The encoder of a servo motor rides on the motor's shaft in its own bearings. Something must stop its body from turning, yet let it follow the shaft's run-out and the housing's growth, a few hundredths of a millimetre in any direction. Any twist is an angle error, so the body (220 g, 56 across) should ring above 1000 Hz in rotation.

All points lie in one plane, with the shaft's axis at (0, 0). The housing offers M3 threads on two posts at (±38, 0), each faced only within 4.75 mm of its thread's axis; toward the wall the rest stands 1 mm above the plane. The encoder offers M3 threads on 7 mm bosses at (0, ±22). A plug, 5 by 12, stands up through the plane at (14, 0), with a key 3 wide that juts 1 mm from its side at x = 16.5. The screw that holds the encoder on the shaft lies below the plane at (0, 0), in a 12 mm bore. The room round it reaches to x = ±44 for y within ±15, and to x = ±34 for y within ±28. It is dry inside and may reach 100 °C. 3000 a year.

Stiff in one direction and soft in the others means leaves loaded lengthwise. I cut the arm flat by laser from 0.76 mm hard 301 strip, with no bends to spoil its flatness.

A stiff middle plate hangs on two pairs of straight leaves, 1.2 wide. One pair runs along y beside the housing's screws, the other along x beside the encoder's. Torque pulls and pushes each leaf along its length. Run-out only bends them, one pair for each direction, and axial growth bends both.

The leaves reach 22 and 25 mm each way from their eyes, about what the 66 by 55 outline allows. I estimate 9100 N m/rad. With the body's 8.6e-5 kg m² that is √(9100/8.6e-5)/2π, about 1600 Hz, to be tested.

The plate is opened for the plug, with 2 mm round its 5 by 12 body and 1 mm at its key. A 12 mm hole in the middle lets a hex wrench through to the shaft's screw. Inner corners are rounded by 0.4 against cracks.

CAD program (FreeCAD, mm):

```python
"""Torque arm. A stiff middle plate on two pairs of straight leaves, one pair to the posts and one to the encoder.

Torque loads the leaves lengthwise; run-out and the growth of the housing only bend them."""

import FreeCAD as App
import Part
from FreeCAD import Vector
from math import cos, radians, sin

M3_CLEAR = 3.4
POST_R = 38
POST_ANGLES = (0, 180)
ENCODER_HOLES = 22
ENCODER_SHAFT_D = 12
PLUG_XY = (14, 0)
PLUG_SIZE = (5, 12, 14)
ARM_T = 0.76
ARM_EYE = 7
ARM_W = 66
ARM_H = 55
LEAF_W, LEAF_SLOT, POST_LEAF, ENCODER_LEAF, ARM_PLUG_PLAY = 1.2, 1.2, 22, 25, 2  # the leaves reach so far each way from their eyes


def polar(r, angle):
    return r * cos(radians(angle)), r * sin(radians(angle))


def lines(*points):
    return Part.makePolygon([Vector(x, y, 0) for x, y in points]).Edges


def arc(*points):
    return [Part.Arc(*[Vector(x, y, 0) for x, y in points]).toShape()]


def plate(edges):
    return Part.Face(Part.Wire(edges)).extrude(Vector(0, 0, ARM_T))


def rounded_plate(width, height, radius, x=0, y=0):
    box = Part.makeBox(width, height, ARM_T, Vector(x - width / 2, y - height / 2, 0))
    return box.makeFillet(radius, [e for e in box.Edges if e.BoundBox.ZLength > ARM_T / 2])


def slot_plate(length, width):
    r = width / 2
    x = length / 2 - r
    return plate(
        lines((-x, -r), (x, -r))
        + arc((x, -r), (x + r, 0), (x, r))
        + lines((x, r), (-x, r))
        + arc((-x, r), (-x - r, 0), (-x, -r))
    )


POSTS = [polar(POST_R, a) for a in POST_ANGLES]

side, top = ARM_W / 2 - LEAF_W - LEAF_SLOT / 2, ARM_H / 2 - LEAF_W - LEAF_SLOT / 2

# runs along a leaf, round the encoder's eye, and on
inner = ARM_EYE / 2
outer = inner + LEAF_SLOT
low, high = top - LEAF_SLOT / 2, top + LEAF_SLOT / 2
end = ENCODER_LEAF - LEAF_SLOT / 2
slot = plate(
    lines((-end, high), (-inner, high), (-inner, ENCODER_HOLES))
    + arc((-inner, ENCODER_HOLES), (0, ENCODER_HOLES - inner), (inner, ENCODER_HOLES))
    + lines((inner, ENCODER_HOLES), (inner, high), (end, high))
    + arc((end, high), (ENCODER_LEAF, top), (end, low))
    + lines((end, low), (outer, low), (outer, ENCODER_HOLES))
    + arc((outer, ENCODER_HOLES), (0, ENCODER_HOLES - outer), (-outer, ENCODER_HOLES))
    + lines((-outer, ENCODER_HOLES), (-outer, low), (-end, low))
    + arc((-end, low), (-ENCODER_LEAF, top), (-end, high))
)

arm = rounded_plate(ARM_W, ARM_H, 2)
arm = arm.fuse(slot_plate(2 * POST_R + ARM_EYE, ARM_EYE)).removeSplitter()

cuts = [slot, slot.rotated(Vector(0, 0, 0), Vector(0, 0, 1), 180)]
post_slot = slot_plate(2 * POST_LEAF, LEAF_SLOT).rotated(Vector(0, 0, 0), Vector(0, 0, 1), 90)
cuts += [post_slot.translated(Vector(x, 0, 0)) for x in (side, -side)]
cuts.append(rounded_plate(PLUG_SIZE[0] + 2 * ARM_PLUG_PLAY, PLUG_SIZE[1] + 2 * ARM_PLUG_PLAY, ARM_PLUG_PLAY, *PLUG_XY))
arm = arm.cut(cuts).removeSplitter()

# the sharp corners, at the root of the post eyes and where the slots turn round the encoder's eyes
corners = [(ARM_W / 2, ARM_EYE / 2), (inner, high), (outer, low)]
arm = arm.makeFillet(0.4, [
    e for e in arm.Edges
    if e.BoundBox.ZLength > ARM_T / 2
    and any(abs(abs(e.CenterOfMass.x) - x) < 1e-3 and abs(abs(e.CenterOfMass.y) - y) < 1e-3 for x, y in corners)
])

holes = [Part.makeCylinder(ENCODER_SHAFT_D / 2, ARM_T)]
for x, y in POSTS + [(0, ENCODER_HOLES), (0, -ENCODER_HOLES)]:
    holes.append(Part.makeCylinder(M3_CLEAR / 2, ARM_T, Vector(x, y, 0)))
arm = arm.cut(holes)

result = arm
Part.show(result)
```
